- Carries one corner of a table clock that weighs up to 1 kg, about 2.5 N a foot, and keeps it from scratching furniture.
- Sits against the flat underside of a 0.8 mm steel floor, at a hole tapped M3 with 1.8 mm of thread.
- The front bezel begins 12 mm ahead of that hole and reaches 3 mm below the floor. Screw heads nearby stand 2.4 mm below it.
- The floor should stand 8 to 13 mm above the table.
- No metal may touch the table.
- Dry rooms, wiped now and then.
- Four to a clock: 200,000 a year.

Metal has to stay off the table, so the screw is sunk into a soft-edged plastic foot. I mould it in PVC. It is 10.5 mm high and tapers from 20 mm at the floor to 16.5 mm, which frees it from the mould and leaves 2 mm to the bezel.

The screw head seats 5.5 mm from the floor. A head 2.4 mm high then ends 2.6 mm inside the tip. An M3 x 8 screw reaches 2.5 mm past the foot, so it fills the 1.8 mm of thread.

A solid foot would sink as it cools. A ring-shaped core, 3 mm deep from the floor side, leaves an outer wall of about 2.4 mm and a solid column under the screw head. The gate goes on the flank, so that no stub keeps the seat from lying flat.

The model, in FreeCAD:

```python
"""Foot. z = 0 is its face against the clock's floor, and z runs down to the table."""

import FreeCAD as App
import Part
from FreeCAD import Vector

FOOT_D, FOOT_TIP_D, FOOT_H, FOOT_SEAT = 20, 16.5, 10.5, 5.5


def turned(*outline):
    """Revolves an outline of (radius, z) about the z axis."""
    points = [Vector(r, 0, z) for r, z in outline]
    face = Part.Face(Part.makePolygon(points + points[:1]))
    return face.revolve(Vector(0, 0, 0), Vector(0, 0, 1), 360)


def blend(body, *diameters, r=0.4):
    """Rounds the circular edges that have these diameters."""
    edges = [
        e for e in body.Edges
        if isinstance(e.Curve, Part.Circle) and round(2 * e.Curve.Radius, 3) in diameters
    ]
    return body.makeFillet(r, edges)


foot = turned(
    (1.7, 0),
    (FOOT_D / 2, 0),
    (FOOT_TIP_D / 2, FOOT_H),
    (4.3, FOOT_H),
    (4.1, FOOT_SEAT),
    (1.7, FOOT_SEAT),
)
foot = blend(foot, FOOT_TIP_D, r=1.5)
foot = blend(foot, 8.6, r=0.5)
foot = foot.cut(turned((4.6, 0), (7.6, 0), (7.2, 3), (4.8, 3)))  # cored from the floor side
foot = blend(foot, 8.2, 9.6, 14.4, r=0.8)

result = foot
Part.show(result)
```
